Two equal fingers hold a paper cup upright in a robot's gripper. Datum for one finger: the cup's axis at grip height. y points away from the gripper, x outward from the closing plane.

The cup is 80 mm across there and widens upward by 6° a side. A rubber pad, 2 mm thick, 20 high and 25° to each side of x, will be bonded inside the finger. The jaw's two steel sleeves, 8 mm across, end 2 mm past the plane y = −53, at x = 13 and 23. They must centre the finger, and M4 screws go through them from the cup's side.

Each jaw opens 6 mm from this position. The cup must then pass out between the tips along y. The grip is 140 N at most. Coffee and wet wiping are daily. A hundred a year.

The finger must place the cup the same way each time, so it is metal and seats on the sleeves. One outline, 22 mm high, is milled from 6061-T6 plate and faced from behind; the sleeve seats need one more setting.

An 8 mm thick arc of inner radius 42 backs the pad on the cup's 40 mm radius. It runs from −40° to +29°. The short tip is for release: open, the tips stand 84.5 mm apart, and the cup at the finger's upper edge measures 82.3.

From the arc a leg runs back to a 7 mm foot on the jaw. Two 8 mm seats, 2 mm deep, take the sleeves, with 4.5 mm holes for the screws. At the outer hole the full grip bends the foot with 140 × 49.5 = 6.9 N m. Counting only 14 of its 22 mm, that is 61 MPa, far below yield. Radii of 3.5 mm ease the inner corners.

The model, in build123d:

```python
"""Finger."""

from math import cos, radians, sin
from build123d import *

CLEAR = {3: 3.4, 4: 4.5, 5: 5.5, 6: 6.6, 8: 9}
ADAPTER_T = 10
GRIPPER = (40, 74, 70)
GRIPPER_NOSE = ADAPTER_T + GRIPPER[2]
JAW = (14, 22, 12)
JAW_Y = 18
JAW_SCREWS = (13, 23)
ARM_T = 12
SLEEVE_D = 8
SLEEVE_SEAT = 2
CUP_Z, CUP_R, PAD, FINGER_T, FINGER_HIGH = 157, 40, 2, 8, 22
FINGER_WRAP = 40
FINGER_TIP = 29


def polar(r, angle, z=0):
    return (r * cos(radians(angle)), r * sin(radians(angle)), z)


FINGER_ROOT = GRIPPER_NOSE + JAW[2] + ARM_T - CUP_Z  # a finger's origin is the cup's axis; y runs along the tool

middle, heel = CUP_R + PAD + FINGER_T / 2, JAW_Y - JAW[1] / 2 + 0.5
knee = polar(middle, -FINGER_WRAP)[:2]
ankle = (knee[0], FINGER_ROOT + FINGER_T / 2)
with BuildPart() as part:
    with BuildSketch() as plan:
        SlotArc(Edge.make_circle(middle, start_angle=-FINGER_WRAP, end_angle=FINGER_TIP), FINGER_T)
        SlotCenterPoint((knee[0], (knee[1] + ankle[1]) / 2), knee, FINGER_T)
        with Locations((heel, FINGER_ROOT)):
            Rectangle(knee[0] - heel, FINGER_T - 1, align=Align.MIN)
        for inside in ((knee[0] - FINGER_T / 2, FINGER_ROOT + FINGER_T - 1), (knee[0] + FINGER_T / 2, knee[1] - 1.5)):
            fillet(plan.vertices().sort_by_distance(inside)[0], 3.5)
    extrude(amount=FINGER_HIGH / 2, both=True)
    with Locations(*[Pos(x, FINGER_ROOT, 0) * Rot(90, 0, 0) for x in JAW_SCREWS]):
        CounterBoreHole(CLEAR[4] / 2, SLEEVE_D / 2, SLEEVE_SEAT, FINGER_T)

result = part.part
```
